Two small feeder bowls need something over the spiral path that throws out parts standing on end or riding on others. One bowl feeds flat rings, 6 × 2 mm. The other feeds springs, 8.5 mm long and 6 mm across the wide end, which should lie down. We want one piece for both.

The path is a flat quarter turn from radius 65 to the wall at radius 85, banked outward by 6°. Parts lean on the wall and travel anticlockwise. What is thrown out must fall back into the middle of the bowl. The gate has to stay within its own quarter turn. The bowl is stainless steel and vibrates at 100 Hz. Twelve pieces a year.

The height comes from where the gate is welded, so one flat shape serves both bowls. Set 1 mm above a lying part, its underside is 3 mm over the path for rings and 7 mm for springs. A ring on another is 4 mm high, a ring on edge 6 mm and a standing spring 8.5 mm, so all of them hit the edge.

That edge must push, not block. It starts 0.5 mm from the wall and slants straight inward over 65° of the turn, so a part slides along it. At its end it stands at radius 61, which is 4 mm inside the path's edge. Whatever follows it there has lost the path altogether.

The outer edge is an arc of 84.96 mm radius, which gives about 96 mm of wall to weld to. It is laser cut from 2 mm stainless sheet, then tumbled and polished so that nothing snags.

The model, in build123d:

```python
"""Small height gate."""

from collections import namedtuple
from math import cos, radians, sin
from build123d import *

def polar(radius, angle, z=0):
    return Vector(radius * cos(radians(angle)), radius * sin(radians(angle)), z)


UP = Vector(0, 0, 1)
Frame = namedtuple("Frame", "x y length width bottom top tube bays", defaults=[1])
RIGHT_TABLE = Frame(800, -300, 390, 550, 55, 720, 40)
TOP_T = 10
Feeder = namedtuple("Feeder", "name hand table base_d cover_d leaf_w waist pot rim_h tongue")
SMALL = Feeder("Small", -1, RIGHT_TABLE.top + TOP_T, 180, 164, 32, 10.5, 85, 12, 95)
BOWL_T = 2
GATE_SPAN = (15, 80)
FLIGHT_W = 20
feeder = SMALL

end, start = (feeder.hand * angle for angle in GATE_SPAN)
wall, inner = feeder.pot - 0.04, feeder.pot - FLIGHT_W - 4
with BuildPart() as gate:
    with BuildSketch():
        with BuildLine():
            ThreePointArc(polar(wall, start), polar(wall, (start + end) / 2), polar(wall, end))
            Polyline(polar(wall, end), polar(inner, end), polar(wall - 0.5, start), polar(wall, start))
        make_face()
    extrude(amount=BOWL_T, dir=UP)

result = gate.part
```
